- Carries the batteries of an underwater vehicle and is drawn out of the tubular hull's front end by hand.
- Packs: 305 x 67 x 34 and 163 x 64 x 46 mm, 2.8 kg together, end to end, with fuses and cut-offs.
- Runners either side, from the centre plane: slots 2 high, open inward, between y = 41.3 and 48.5. From the rear stop to the front catch is 584. The drawer must find the slots blind. On its skids it comes in 2.8 lower than it runs, so a funnel stands ahead of each slot: its ramp starts 14 below the slot's floor, and its outer wall flares by 5.
- Entry: a seal bore of 162 that metal must never touch. Two plastic skids, 8 wide and 8 high, go under the floor at y = ±29, on five M3 screws each at 135 pitch.
- Front: two panel connectors, bodies 8 x 16 and 5 x 10, each with M3 screws 25 apart.
- The packs warm up and need air.
- Two a year.

A folded tray gives floor, sides and sliding lips in one piece. 5052-H32 folds round a 2 mm radius without cracking; the blank is cut by laser from 1.21 sheet, folded, and its edges are deburred and polished because of the seal bore.

The tray is 583 long, 74 wide and 60 deep, 71.6 inside for the 67 mm pack. Its lips span 96, which leaves 0.5 each side in the slots and 6.7 of bearing on each runner. Their rear corners taper by 2 over 10, which leads them in sideways; the funnels' ramps lift them the 2.8 to the slots.

The end walls are separate folds, 50 wide and 50 high, set 8 in from the ends. Each has an 18 mm finger hole to pull by. The front one has two windows at ±16 for the connectors, whose different sizes prevent a swap. Seven slots of 56 x 28 in each side let air reach the packs. Ten 3.4 holes in the floor take the skids' screws from inside.

The part in CadQuery (millimetres):

```python
"""Battery drawer. A folded tray on z = 0 with two lips that ride in the runners."""

import cadquery as cq

FORE, AFT, PORT, STARBOARD = -1, 1, -1, 1
ENDS, SIDES = (FORE, AFT), (PORT, STARBOARD)
SHEET_T = 1.21  # stock sheet of the drawer
BEND_R = 2
CLEAR = {3: 3.4, 4: 4.5, 5: 5.5, 6: 6.6}  # ISO 273 clearance holes
DRAWER_ENDS, DRAWER_W, DRAWER_D, DRAWER_SPAN = (-311, 272), 74, 60, 96
DRAWER_END_W, DRAWER_END_H, DRAWER_INSET, DRAWER_NOTCH, DRAWER_RELIEF, FINGER_D, FINGER_DROP = 50, 50, 8, 14, 2, 18, 15
LIP_TAPER, DRAWER_VENT, DRAWER_VENT_PITCH, DRAWER_VENTS = (10, 2), (56, 28), 76, 7
SKID_Y = 29
SKID_PITCH = 135
DRAWER_L, DRAWER_X = DRAWER_ENDS[1] - DRAWER_ENDS[0], sum(DRAWER_ENDS) / 2
SKID_HOLES = [k * SKID_PITCH for k in range(-2, 3)]
SKID_SCREWS = [(DRAWER_X + x, side * SKID_Y) for side in SIDES for x in SKID_HOLES]
PLUG_12V, PLUG_24V = (8, 16, 16), (5, 10, 12)  # XT60 and XT30: width, height, and length of each half
BATTERY_PLUG_Y = 16
BATTERY_PLUG_H = 30
BATTERY_PLUG_PITCH = 25
BATTERY_PLUGS_X = DRAWER_ENDS[0] + DRAWER_INSET + SHEET_T / 2


def bend(sheet, middles, radius):
    """Round the edges of a sheet that have their middles at these points."""
    edges = [sheet.edges(cq.selectors.NearestToPointSelector(p)).val() for p in middles]
    return sheet.newObject(edges).fillet(radius)


BATTERY_PLUG_WINDOWS = [(side * BATTERY_PLUG_Y, size[0] + 0.6, size[1] + 0.6) for side, size in zip(SIDES, (PLUG_24V, PLUG_12V))]
BATTERY_PLUG_SCREWS = [(side * BATTERY_PLUG_Y, k * BATTERY_PLUG_PITCH / 2) for side in SIDES for k in (-1, 1)]


def lip_corner(side, edge):
    """What is cut off the aft corner of a lip whose edge is at y = side * edge."""
    x = DRAWER_ENDS[1]
    return [(x - LIP_TAPER[0], side * edge), (x, side * (edge - LIP_TAPER[1])), (x, side * edge)]


# the tray with its lips
edge, outer, inner = DRAWER_SPAN / 2, DRAWER_W / 2, DRAWER_W / 2 - SHEET_T
under = DRAWER_D - SHEET_T
drawer = (
    cq.Workplane("YZ", origin=(DRAWER_ENDS[0], 0, 0))
    .polyline([
        (-edge, under), (-outer, under), (-outer, 0), (outer, 0), (outer, under), (edge, under),
        (edge, DRAWER_D), (inner, DRAWER_D), (inner, SHEET_T), (-inner, SHEET_T), (-inner, DRAWER_D), (-edge, DRAWER_D),
    ])
    .close()
    .extrude(DRAWER_L)
)
drawer = bend(drawer, [(DRAWER_X, side * y, z) for side in SIDES for y, z in ((outer, under), (inner, SHEET_T))], BEND_R)
drawer = bend(drawer, [(DRAWER_X, side * y, z) for side in SIDES for y, z in ((inner, DRAWER_D), (outer, 0))], BEND_R + SHEET_T)

# the folded ends with their finger holes
for end, x in zip(ENDS, DRAWER_ENDS):
    wall, root = x - end * DRAWER_INSET, x - end * DRAWER_NOTCH
    outside, inside = wall + end * SHEET_T / 2, wall - end * SHEET_T / 2
    notch = cq.Workplane(origin=(x, 0, 0)).box(2 * DRAWER_NOTCH, DRAWER_END_W + 2 * DRAWER_RELIEF, 4 * SHEET_T)
    flap = (
        cq.Workplane("XZ")
        .polyline([
            (root, 0), (outside, 0), (outside, DRAWER_END_H),
            (inside, DRAWER_END_H), (inside, SHEET_T), (root, SHEET_T),
        ])
        .close()
        .extrude(DRAWER_END_W / 2, both=True)
    )
    flap = bend(flap, [(inside, 0, SHEET_T)], BEND_R)
    flap = bend(flap, [(outside, 0, 0)], BEND_R + SHEET_T)
    finger = (
        cq.Workplane("YZ", origin=(wall, 0, DRAWER_END_H - FINGER_DROP))
        .circle(FINGER_D / 2)
        .extrude(SHEET_T, both=True)
    )
    drawer = drawer.cut(notch).union(flap).cut(finger)

# the battery plugs
plugs = cq.Workplane("YZ", origin=(BATTERY_PLUGS_X, 0, BATTERY_PLUG_H))
for across, *size in BATTERY_PLUG_WINDOWS:
    drawer = drawer.cut(plugs.pushPoints([(across, 0)]).rect(*size).extrude(-SHEET_T))
drawer = drawer.cut(plugs.pushPoints(BATTERY_PLUG_SCREWS).circle(CLEAR[3] / 2).extrude(-SHEET_T))

# the vents in the side walls
vents = (
    cq.Workplane("XZ", origin=(DRAWER_X, 0, DRAWER_D / 2))
    .rarray(DRAWER_VENT_PITCH, 1, DRAWER_VENTS, 1)
    .slot2D(*DRAWER_VENT)
    .extrude(DRAWER_W / 2, both=True)
)
drawer = drawer.cut(vents)

for side in SIDES:
    drawer = drawer.cut(cq.Workplane().polyline(lip_corner(side, DRAWER_SPAN / 2)).close().extrude(DRAWER_D))

# the skid screws in the floor
drawer = drawer.cut(cq.Workplane().pushPoints(SKID_SCREWS).circle(CLEAR[3] / 2).extrude(SHEET_T))

result = drawer
```
